- One of two crossed levers of hand pliers. It grips, cuts 1.6 mm hard steel wire and flattens sleeves.
- Datum: pivot axis z, lap plane z = 0; nose +y, this jaw −x, this handle +x. Millimetres.
- Other lever: its 25.5 disc turns against z = 0 and fills z −6 to 0. Shut, its cutting edge lies at x = 0, z = −3.8, y 12.75 to 30.5; its tip at y = 49; its sleeve face starts at (−1.4, −12.75) and leans away 5°. Its heel lies 19° above +x, its shoulder 26° below −x. It opens 45° to a solid stop.
- Rivet: 7.02 shank, must not turn here; 90° tail, 9.3 across, flush at z = 6.
- Grip socket, on an arc about (−190, −102): radii 207.7 to 217.1, 10 thick at 13°; 211.1 to 216.3, 6.2 thick at −10.5°.
- Load: 480 N at y = −90, wire at y = 15.
- Damp, oily use. 100,000 a year.

If the wire will not part, the jaw sees 480 x 90 / 15 = 2,880 N, so this is a drop forging in 42CrMo4, hardened to 48 HRC, with only the edge taken to 56 HRC by induction.

The disc is 6 mm thick, and a recess of 13 mm radius clears the other disc by 0.25 mm. Heel and shoulder, at 19 and 26 degrees, meet their opposites flat after 45 degrees. The edge sits at z = −3.8 between two 35 degree bevels, and a pocket open toward +z lets the offcut out.

The recess's corner crosses the jaw's root, the most loaded place in tension. A groove 1.3 mm deep with a 1.5 mm radius replaces that corner over 50 degrees, and the inner bevel runs through into the recess so that no fin remains.

The bore is 7.00 mm, a press fit, with a lead-in at the lap and a countersink at the outer face. The tang tapers along the socket's arc with 0.1 mm all round for glue.

The part in CadQuery (millimetres):

```python
"""Back half."""

import math
import cadquery as cq

NOSE, TAIL = 49, 151  # from the pivot
OPENING = 45  # until the side notches close
THICK = 12
FACE = THICK / 2
HEAD_HALF = 15.2
NOSE_HALF, NOSE_DROP = 4.8, 0.2
CHEEK = (-15, 17)
DISC_R = 12.75
RECESS_R, ROOT_R = DISC_R + 0.25, 0.2
HEEL_ANGLE = 19
SHOULDER_ANGLE = OPENING - HEEL_ANGLE
CORNER_R, TIP_R = 1.2, 1.5  # corners of the side notches against quench cracks, and the tips that swing into them
HIP, HIP_R = (HEAD_HALF, -12), 25
NECK = (13.7, -19)
TAPER_FROM, NOSE_THICK = 24, 9.6  # the nose thins on both faces
JAW_FACET = ((-14.8, 4.5), (-4.2, NOSE))  # where the 45 degree facets meet the face
HIP_FACET = ((15.4, -7), (12.6, -20.5))
FACET_DEPTH = 5.5
JAW_TEETH, JAW_PITCH, JAW_FIRST = 9, 1.5, 44.5
JAW_DEPTH, JAW_DEEPER = 0.5, 0.05
JAW_RELIEF = 0.05  # tip and teeth stand back, so that the cutting edges meet first
CRIMP_TEETH, CRIMP_PITCH, CRIMP_FIRST, CRIMP_DEPTH = 9, 1.1, -15, 0.4
CRIMP_GAP, CRIMP_ANGLE, CRIMP_END = 2.8, 5, -34
CUTTER_END, BEVEL_WIDTH = 30.5, 3
BEVEL_FROM = DISC_R - 0.25  # the outer bevel runs out into the recess
BEVEL_ANGLE, EDGE_LAND = 35, 0.2
BEVEL_RISE = BEVEL_WIDTH * math.tan(math.radians(BEVEL_ANGLE))
EDGE_Z = FACE - BEVEL_RISE - EDGE_LAND / 2
POCKET_WIDTH, POCKET_Z = 6, 2 * EDGE_Z - FACE  # relief pocket behind the edge
BEVEL_RUN, BEVEL_R = 6, 2.2  # the inner bevel runs out over the pocket's floor
INNER_FROM = 11.5  # the inner bevel runs right through into the lap, and leaves no fin at the jaw's root
INNER_ROOT_R = 0.5  # the foot of the inner bevel crosses the jaw's root, and is rounded
GROOVE_WIDE, GROOVE_R, GROOVE_FROM, GROOVE_ARC = 4, 1.5, 140, -50  # takes the lap's sharp corner out of the jaw root
GROOVE_DEEP = GROOVE_R - ROOT_R
RIVET_HEAD = 9.3
LEAD_IN = 0.3
TIGHT_BORE = 7
FACE_STOCK, LAP_STOCK = 0.5, 1  # the faces fit nothing and are only ground over; the lap is milled
FORGE_DRAFT, FORGE_R, FORGED_CORNER_R = 6, 1.5, 3
FORGED_FACE, PUNCH_FROM = FACE + FACE_STOCK, FACE + 1
FORGED_DISC_R, FORGED_RECESS_R = DISC_R + 1.3, RECESS_R - 0.5
FORGED_HEAD = [(1.4, 50.4), (-5.8, 50.4), (-16.3, 17), (-16.6, 3.5), (-10, -6), (-0.6, -6), (0.8, -23), (12, -22.5), (16, -12), (17, -5.5), (10, 5), (1.4, 6)]
FORGED_LAP = [(11, 19), (-22, -4), (-11, -20), (22, 3)]  # the band over which the recess is open to both sides
ARC_CENTRE = (-190, -102)
TANG = [  # angle on the arc, inner and outer radius, half thickness, corner radius
    (24, 208.6, 220.8, 6.3, 1.5),
    (21, 206.4, 219.2, 6, 1.5),
    (17, 207, 217.8, 5.5, 1.8),
    (13, 207.8, 217, 4.9, 2),
    (9, 208.6, 216.9, 4.5, 2),
    (5, 208.8, 216.8, 4.2, 2),
    (1, 208.9, 216.7, 4.1, 2),
    (-3, 209.2, 216.5, 3.9, 2),
    (-7, 210, 216.3, 3.5, 2),
    (-10.5, 211.2, 216.2, 3, 2),
]
TANG_TIP = [TANG[-1], (-10.8, 211.6, 215.8, 2.6, 1.7), (-11, 212.4, 215, 1.7, 1)]


def polar(radius, angle, centre=(0, 0)):
    a = math.radians(angle)
    return centre[0] + radius * math.cos(a), centre[1] + radius * math.sin(a)


def section(inner, outer, high, radius, lean):
    """A drafted, round-cornered section that stands on the parting plane."""
    a, b = cq.Vector(inner), cq.Vector(outer)
    way = (b - a).normalized()
    plane = cq.Plane((a + b) * 0.5, way, cq.Vector(way.y, -way.x, math.tan(math.radians(lean))))
    foot = (b - a).Length / 2
    top = foot - high * math.tan(math.radians(FORGE_DRAFT))
    corners = [(-foot, 0), (foot, 0), (top, high), (-top, high)]
    wire = cq.Wire.makePolygon([plane.toWorldCoords(c) for c in corners], close=True)
    return wire.fillet2D(radius, sorted(wire.Vertices(), key=lambda v: v.Z)[2:])


def crimp_x(y):
    return CRIMP_GAP / 2 - (y + DISC_R) * math.tan(math.radians(CRIMP_ANGLE))


def tang(rows, end=False):
    """A loft through rows that stand square to the tang's arc; a free end leans in by the draft."""
    wires = [
        section(polar(inner, a, ARC_CENTRE), polar(outer, a, ARC_CENTRE), high, radius, FORGE_DRAFT if end and a == rows[-1][0] else 0)
        for a, inner, outer, high, radius in rows
    ]
    return cq.Workplane(obj=cq.Solid.makeLoft(wires))


def forged(points, high, disc=0):
    """A drafted pad with round corners and edges."""
    profile = cq.Sketch().polygon([*points, points[0]])
    if disc:
        profile = profile.circle(disc).clean()
    profile = profile.vertices().fillet(FORGED_CORNER_R).reset()
    return (
        cq.Workplane()
        .placeSketch(profile)
        .extrude(high, taper=FORGE_DRAFT)
        .faces(">Z")
        .edges()
        .fillet(FORGE_R)
    )


def face_cuts():
    """The taper of the nose and the two facets, on one face."""
    drop = FORGED_FACE - NOSE_THICK / 2
    radius = ((NOSE - TAPER_FROM) ** 2 + drop**2) / (2 * drop)
    start = cq.Workplane("YZ").moveTo(TAPER_FROM, FORGED_FACE - radius)
    cuts = start.rect(NOSE, radius + 1, centered=False).extrude(2 * HEAD_HALF, both=True)
    cuts = cuts.cut(
        cq.Workplane("YZ").moveTo(TAPER_FROM, FORGED_FACE - radius).circle(radius).extrude(3 * HEAD_HALF, both=True)
    )
    for line in (JAW_FACET, HIP_FACET):
        a, b = (cq.Vector(end) for end in line)
        way = b - a
        plane = cq.Plane((a + b) * 0.5 + cq.Vector(0, 0, FACE), cq.Vector(-way.y, way.x, 0), way)
        cuts = cuts.union(
            cq.Workplane(plane)
            .polyline([(-1, 1), (FACET_DEPTH, -FACET_DEPTH), (FACET_DEPTH, 1)])
            .close()
            .extrude(way.Length / 2 + 3, both=True)
        )
    return cuts


def forging():
    """With facets, nose taper and lap recess, before the relief pocket is sunk into one face."""
    return (
        forged(FORGED_HEAD, FORGED_FACE, FORGED_DISC_R)
        .cut(face_cuts())
        .union(tang(TANG))
        .union(tang(TANG_TIP, end=True))
        .mirror("XY", union=True)
        .cut(forged(FORGED_LAP, PUNCH_FROM - LAP_STOCK, FORGED_RECESS_R).translate((0, 0, -PUNCH_FROM)))
    )


def relief_pocket():
    corners = [(-POCKET_WIDTH, DISC_R), (2 * POCKET_WIDTH, DISC_R), (2 * POCKET_WIDTH, CUTTER_END), (-POCKET_WIDTH, CUTTER_END)]
    return forged(corners, PUNCH_FROM + POCKET_Z).translate((0, 0, -PUNCH_FROM)).mirror("XY")


def outline(disc):
    """The head's outline on the disc's side, or on the side that is recessed for the other half's disc, as thick as that side."""
    heel = (-HEAD_HALF, HEAD_HALF * math.tan(math.radians(HEEL_ANGLE)))
    shoulder = (HEAD_HALF, -HEAD_HALF * math.tan(math.radians(SHOULDER_ANGLE)))
    crimp = [(crimp_x(y), y) for y in (-DISC_R / 2, CRIMP_END)]
    round_tang = [(crimp_x(CRIMP_END), -TAIL), (2 * HEAD_HALF, -TAIL), (2 * HEAD_HALF, CRIMP_END)]
    jaw = (
        cq.Workplane()
        .polyline([(0, 0), (0, NOSE), (-NOSE_HALF, NOSE - NOSE_DROP), CHEEK, heel])
        .close()
        .extrude(FACE)
    )
    handle = cq.Workplane().polyline([(0, 0), *crimp, *round_tang, NECK, HIP, shoulder]).close().extrude(FACE)
    hub = cq.Workplane().circle(DISC_R).extrude(FACE)

    notch_r = CORNER_R if disc else TIP_R
    corners = [
        (HIP, HIP_R),
        (polar(DISC_R, 180 - HEEL_ANGLE), notch_r),
        (polar(DISC_R, -SHOULDER_ANGLE), notch_r),
    ]
    if disc:
        head = hub.union(jaw).union(handle)
        corners.append(((CRIMP_GAP / 2, -DISC_R), ROOT_R))
    else:
        head = jaw.cut(hub).union(handle.cut(hub))
    for (x, y), radius in corners:
        head = head.edges(cq.selectors.NearestToPointSelector((x, y, FACE / 2))).fillet(radius)
    return head


def serrations():
    s = cq.Sketch()
    for k in range(JAW_TEETH):
        x, y = -JAW_DEPTH - k * JAW_DEEPER, JAW_FIRST - k * JAW_PITCH
        s = s.polygon([(x, y), (x + JAW_PITCH, y - JAW_PITCH), (x + JAW_PITCH, y + JAW_PITCH), (x, y)])
    for k in range(CRIMP_TEETH):
        y = CRIMP_FIRST - k * CRIMP_PITCH
        x = crimp_x(y) + CRIMP_DEPTH
        s = s.polygon([(x, y), (x - 1, y + 1), (x - 1, y - 1), (x, y)])
    return s.clean()


def plain_half():
    """The half before its cutting edge is made."""
    lap = cq.Workplane().circle(RECESS_R).extrude(-THICK).faces(">Z").edges().fillet(ROOT_R)
    tip = cq.Workplane().moveTo(-JAW_RELIEF, CUTTER_END).rect(1, NOSE, centered=False).extrude(THICK, both=True)
    return (
        outline(True)
        .union(outline(False).translate((0, 0, -FACE)))
        .cut(lap)
        .intersect(forging())
        .cut(cq.Workplane().placeSketch(serrations()).extrude(THICK, both=True))
        .cut(tip)
    )


# the cutting edge lies near the face away from the disc
outer, inner = -(EDGE_Z + EDGE_LAND / 2), -(EDGE_Z - EDGE_LAND / 2)
outer_bevel = (
    cq.Workplane("XZ", origin=(0, BEVEL_FROM, 0))
    .polyline([(0, outer), (0, -FACE), (-BEVEL_WIDTH, -FACE)])
    .close()
    .extrude(BEVEL_FROM - CUTTER_END)
)
inner_bevel = (
    cq.Workplane()
    .box(2 * BEVEL_RUN, CUTTER_END - INNER_FROM, THICK, centered=(True, False, False))
    .edges("|Z")
    .fillet(BEVEL_R)
    .faces("<Z")
    .edges()
    .fillet(INNER_ROOT_R)
    .rotate((0, 0, 0), (0, 1, 0), BEVEL_ANGLE)
    .translate((0, INNER_FROM, inner))
)

groove_to, groove_mid = GROOVE_FROM + GROOVE_ARC, GROOVE_FROM + GROOVE_ARC / 2
groove_in = RECESS_R - GROOVE_WIDE
groove = (
    cq.Workplane("XY", origin=(0, 0, GROOVE_DEEP))
    .moveTo(*polar(RECESS_R, GROOVE_FROM))
    .threePointArc(polar(RECESS_R, groove_mid), polar(RECESS_R, groove_to))
    .tangentArcPoint(polar(groove_in, groove_to), relative=False)
    .threePointArc(polar(groove_in, groove_mid), polar(groove_in, GROOVE_FROM))
    .tangentArcPoint(polar(RECESS_R, GROOVE_FROM), relative=False)
    .close()
    .extrude(-FACE)
    .faces(">Z")
    .edges()
    .fillet(GROOVE_R)
)

result = (
    plain_half()
    .cut(relief_pocket())
    .cut(outer_bevel)
    .cut(inner_bevel)
    .cut(groove)
    .copyWorkplane(cq.Workplane("XY", origin=(0, 0, FACE)))
    .pushPoints([(0, 0)])
    .cskHole(TIGHT_BORE, RIVET_HEAD, 90)
    .copyWorkplane(cq.Workplane("YX"))
    .pushPoints([(0, 0)])
    .cskHole(TIGHT_BORE, TIGHT_BORE + 2 * LEAD_IN, 90)
)
```
